This shell gives the middle segment of an artificial finger its outer shape and carries its soft pads. The product needs two, or 200 a year.

Measured from the segment's rear joint, x toward the tip, y to the back:

- Inside is a metal link 10 mm wide, with an M2.5 thread in each flank at (-6.8, 0.2). The shell must go on from the tip's end.
- The fingertip turns about (17.3, 0.2) and sweeps a radius of 5.5 mm.
- The finger segment behind is 5.4 mm wide at the rear joint. As the finger bends, it folds in from the palm side and reaches about x = 7.4 at the palm wall. A lug on the fingertip, also 5.4 mm wide, reaches back into the shell and, as the finger bends, swings up through the back, up to 10.1 mm from the end joint, with a rod 2 mm wide hinged to it.
- Each flank takes a silicone pad of about 15 by 9 mm, with studs at (-1.2, 0.4), (3.4, -1.4) and (7.6, 0.4). The palm side takes one of 4.3 by 8.4 mm with two studs at x = 10.3, 4.2 mm apart across the finger. Stud necks are 2.4 mm thick, heads 3.6 mm wide and 0.7 mm high.
- Worn pads must be replaceable.
- The finger may be 20 mm wide, pads included. It meets sweat, rain and knocks.

A tunnel 10.3 mm wide lets the shell slide over the link with 0.15 mm to spare on each side. Round each screw a small land, 4.6 mm across, stands in to the metal, so the screws clamp there and do not pull the walls inward.

The pads lie in pockets, which take the drag of a grip. About 1.45 mm of wall stays under the side pads. Stepped holes through it receive the studs, and once the shell is on, the link shuts their heads in. No glue is needed, so pads can be changed.

The front is hollowed to 6.1 mm radius round the end joint, about 0.6 mm clear of the fingertip. The palm wall is slotted from the rear end to x = 7.6, and the back from there to the front, to let the segment behind and the fingertip's lug through. The shell is about 17 mm wide, which leaves room for proud pads.

Pockets, stepped holes and a through tunnel would need a mould with several slides. For 200 a year I print it in resin.

CAD program (CadQuery, mm):

```python
"""Middle cover. Slides over the middle link from the tip's end."""

import math
import cadquery as cq


def polar(centre, radius, angle):
    return (centre[0] + radius * math.cos(math.radians(angle)), centre[1] + radius * math.sin(math.radians(angle)))


def heading(a, b):
    return math.degrees(math.atan2(b[1] - a[1], b[0] - a[0]))


LEAD_IN = 0.2
EDGE = 0.5
M2 = 2
M2_5 = 2.5
M3 = 3
CLEAR = {M2: 2.2, M2_5: 2.7, M3: 3.2}  # ISO 273 fine
MIDDLE_T = (17.3, 0.2)
MIDDLE_SCREW = (-6.8, 0.2)
LINK_W = 10
COVER_SIDE = [(-14, 0, 2), (-8.5, -3.2, 10), (0.5, -6.9, 3), (13.05, -4.85, 0.5), (MIDDLE_T, -6.1), (13.2, 5.6, 1), (10.6, 7.7, 4), (-6.4, 7.7, 6)]
COVER_SECTION = [(-7.2, 7.2, 1.5), (0, 8.8, 14), (7.8, 6.6, 4.4)]
GRIP_SIDE = [(-4.3, -2.2, 1), (1.2, -5.8, 1), (10.6, -4.6, 0.8), (9.6, 3.2, 1), (-2.4, 2.9, 1)]
GRIP_FLOOR = 6.6
PALM_PAD = cq.Plane(origin=(10.3, -5.2, 0), xDir=(*polar((0, 0), 1, 7.4), 0), normal=(*polar((0, 0), 1, 7.4 - 90), 0))
PALM_PAD_SIZE, PALM_CORNERS, PALM_RIM = (4.3, 8.4), (2.6, 1), 0.6
PAD_KEY, GRIP_KEYS, PALM_KEYS = (2.4, 3.6, 0.7), [(-1.2, 0.4), (3.4, -1.4), (7.6, 0.4)], (-2.1, 2.1)  # neck, head and head's height of the pads' studs, and their places
TUNNEL_HALF, TUNNEL_FLOOR = LINK_W / 2 + 0.15, -3.5
COVER_SEAT = 7.3
COVER_DISH = (-7.2, 1.3)
COVER_LAND, COVER_EDGE = 4.6, 0.4  # the land inside, which the screw clamps to the cheek


def outline(workplane, *stations):
    """Closed lines and arcs through stations: (x, y) a corner, (x, y, r) a rounded one, ((x, y), r) a circle that is passed on its right (r < 0: left)."""
    rings = [(s[0], s[1], 0) if isinstance(s[0], tuple) else (s[:2], 0, s[2] if len(s) > 2 else 0) for s in stations]
    pairs = list(zip(rings, rings[1:] + rings[:1]))
    ways = [heading(a, b) + math.degrees(math.asin((ra - rb) / math.dist(a, b))) for (a, ra, _), (b, rb, _) in pairs]
    bends = []
    for k, (centre, radius, corner) in enumerate(rings):
        come, go = ways[k - 1], ways[k]
        turn = (go - come) % 360 - 360 * (radius < 0) if radius else (go - come + 180) % 360 - 180
        if corner:
            radius = math.copysign(corner, turn)
            centre = polar(centre, radius / math.cos(math.radians(turn / 2)), come + turn / 2 + 90)
        bends.append([polar(centre, radius, come - 90 + turn * part) for part in (0, 0.5, 1)])
    path = workplane.moveTo(*bends[0][0])
    for k, (start, middle, end) in enumerate(bends):
        if k:
            path = path.lineTo(*start)
        if math.dist(start, end) > 1e-6:
            path = path.threePointArc(middle, end)
    return path.close()


def both_sides(workplane, *stations):
    """The outline through a row of corners above the x axis and their mirror images."""
    return outline(workplane, *[(x, -y, *r) for x, y, *r in stations], *stations[::-1])


def palm_pad_outline(rim=0):
    """The palm pad's outline where it lies on the cover, larger all round by rim."""
    (length, width), (rear, front) = PALM_PAD_SIZE, PALM_CORNERS
    return both_sides(cq.Workplane(PALM_PAD), (-length / 2 - rim, width / 2 + rim, rear + rim), (length / 2 + rim, width / 2 + rim, front))


def pad_keys(places, way=1):
    """Counterbored holes through the cover's wall. The places lie on the tunnel's face; way is 1 if their normal looks outward, else -1."""
    neck, head, height = PAD_KEY
    heads = places.circle(head / 2).extrude(way * height)
    necks = places.circle(neck / 2).extrude(way * 2)
    return heads.union(necks)


cover = outline(cq.Workplane("XY"), *COVER_SIDE).extrude(10, both=True)
cover = cover.intersect(both_sides(cq.Workplane("YZ"), *COVER_SECTION).extrude(50, both=True))

# The edges where the flanks meet the faces of the side view
cover = cover.faces().filter(lambda f: abs(f.normalAt().z) < 0.01).edges("not |Z").fillet(COVER_EDGE)

cover = cover.union(palm_pad_outline(PALM_RIM).extrude(PALM_RIM, both=True))

# Tunnel for the link
tunnel = both_sides(cq.Workplane("YZ"), (TUNNEL_FLOOR, TUNNEL_HALF), (4.3, TUNNEL_HALF), (6.7, 3.1, 1))
cover = cover.cut(tunnel.extrude(50, both=True))
cover = cover.cut(both_sides(cq.Workplane("XZ"), (-20, TUNNEL_HALF), (-7, TUNNEL_HALF), (-3.4, 3.6, 4), (7.6, 3.2, 0.5)).extrude(10))
cover = cover.cut(both_sides(cq.Workplane("XZ"), (7.6, 1.5, 1), (9.5, 3.2, 2), (16, 3.2)).extrude(-10))

for side in (-1, 1):
    outward = cq.Vector(0, 0, side)
    land = cq.Solid.makeCone(COVER_LAND / 2, COVER_LAND / 2 + EDGE, LEAD_IN, cq.Vector(*MIDDLE_SCREW, side * LINK_W / 2), outward)
    grip = outline(cq.Workplane("XY", origin=(0, 0, side * GRIP_FLOOR)), *GRIP_SIDE).extrude(side * (10 - GRIP_FLOOR))
    seat = cq.Workplane("XY", origin=(*MIDDLE_SCREW, side * COVER_SEAT)).circle(2.6).extrude(side * (10 - COVER_SEAT))
    dish = cq.Solid.makeCone(5 / 2, 7.8 / 2, 1.4, cq.Vector(*COVER_DISH, side * COVER_SEAT), outward)
    cover = cover.union(cq.Workplane(obj=land)).cut(grip).cut(seat).cut(cq.Workplane(obj=dish))

cover = cover.cut(cq.Workplane("XY", origin=(*MIDDLE_SCREW, 0)).circle(CLEAR[M2_5] / 2).extrude(20, both=True))
cover = cover.cut(palm_pad_outline().extrude(2))

for side in (1, -1):
    cover = cover.cut(pad_keys(cq.Workplane("XY", origin=(0, 0, side * TUNNEL_HALF)).pushPoints(GRIP_KEYS), side))
cover = cover.cut(pad_keys(cq.Workplane("XZ", origin=(PALM_PAD.origin.x, TUNNEL_FLOOR, 0)).pushPoints([(0, z) for z in PALM_KEYS])))

result = cover
```
